The base of a small milling machine has a post at each corner. This part joins the two posts on the far side and carries a cable tray. Measure from the middle of its length, its underside and its outer face.

- The posts' faces are 630 mm apart. From each, two M6 screws enter the part's ends by 16 mm, 40 and 65 mm up and 8 mm in from the outer face.
- The base is 105 mm high, and this side should look closed.
- The tray's leg lies on the outer face, down to 28 mm above the underside. Its three M4 screws, at -220, 26 and 272 mm along and 40 mm up, enter by 5 mm.
- Tray, chain and cables weigh 40 N, centred 45 mm outside the face.
- A moving plate passes 18 mm inside the outer face.
- Indoors, chips and alcohol spray. 200 a year.

The section is constant and every screw lies in one of two lines, so I extrude it in 6063 and saw it to 630 mm. The moving plate limits the thickness: 16 mm leaves 2 mm of air.

Two 5 mm ports run the whole length, 40 and 65 mm up, each in a solid band 12 mm high. Sawing opens them at the ends, where they only need an M6 tap. Between the bands the section is hollow with 2.5 mm walls, which about halves the mass of a solid bar.

The tray's screws are at the height of the lower port, so their M4 holes break into it and get 5.5 mm of solid thread, not 2.5 mm of wall. The tray pulls with 40 N x 45 mm = 1.8 N m. About the leg's lower edge, 12 mm below the screws, that is 150 N over three screws.

The part in build123d (millimetres):

```python
"""Far side beam. The origin is on its underside, in the middle of its length and thickness; its outer face is at y = 8."""

from build123d import *

NY = (0, -1, 0)
LOW = (Align.CENTER, Align.CENTER, Align.MIN)
SIDES = (-1, 1)
PITCH = {3: 0.5, 4: 0.7, 5: 0.8, 6: 1, 8: 1.25, 12: 1.75}
CORE = {3: 2.5, 4: 3.3, 5: 4.2, 6: 5, 8: 6.8, 12: 10.2}
BASE_L = 730
BASE_H = 105
POST = 50
BEAM_T, BEAM_WALL, BEAM_L = 16, 2.5, BASE_L - 2 * POST
BEAM_PORTS = (40, 65)
Y_TRAY_SCREWS = (-220, 26, 272)
HOLE_TABLE = []


def bore_out(points, way, d, depth, top=None):
    """Takes a cylinder, or a cone that begins `top` across, out of the part being built."""
    with Locations(*[Plane(Vector(p), z_dir=way).location for p in points]):
        if top:
            Cone(top / 2, d / 2, depth, align=LOW, mode=Mode.SUBTRACT)
        else:
            Cylinder(d / 2, depth, align=LOW, mode=Mode.SUBTRACT)


def listed(kind, points, way, **sizes):
    HOLE_TABLE.extend(dict(kind=kind, at=tuple(p), way=way, **sizes) for p in points)


def tapped(points, way, m, reach, through=False):
    """A thread for a screw that enters by `reach`; blind, it runs two pitches on and is drilled two more."""
    thread, depth = (reach, reach) if through else (reach + 2 * PITCH[m], reach + 4 * PITCH[m])
    bore_out(points, way, m, thread)
    if not through:
        bore_out(points, way, CORE[m], depth)
    listed("tap", points, way, m=m, d=CORE[m], thread=thread, depth=depth, through=through)


def side_beam_profile():
    low, high = BEAM_PORTS
    with BuildSketch(Plane.YZ) as section:
        with Locations((0, BASE_H / 2)):
            RectangleRounded(BEAM_T, BASE_H, 1.5)
        for z0, z1 in ((BEAM_WALL, low - 6), (low + 6, high - 6), (high + 6, BASE_H - BEAM_WALL)):
            with Locations((0, (z0 + z1) / 2)):
                RectangleRounded(BEAM_T - 2 * BEAM_WALL, z1 - z0, 3, mode=Mode.SUBTRACT)
        with Locations(*[(0, z) for z in BEAM_PORTS]):
            Circle(CORE[6] / 2, mode=Mode.SUBTRACT)
    return section.sketch


tray_screws = Y_TRAY_SCREWS

with BuildPart() as beam:
    extrude(side_beam_profile(), amount=BEAM_L / 2, both=True)
    for s in SIDES:
        tapped([(s * BEAM_L / 2, 0, z) for z in BEAM_PORTS], (-s, 0, 0), 6, 16)
    if tray_screws:
        tapped([(x, BEAM_T / 2, BEAM_PORTS[0]) for x in tray_screws], NY, 4, 6.5, through=True)  # into the port

result = beam.part
```
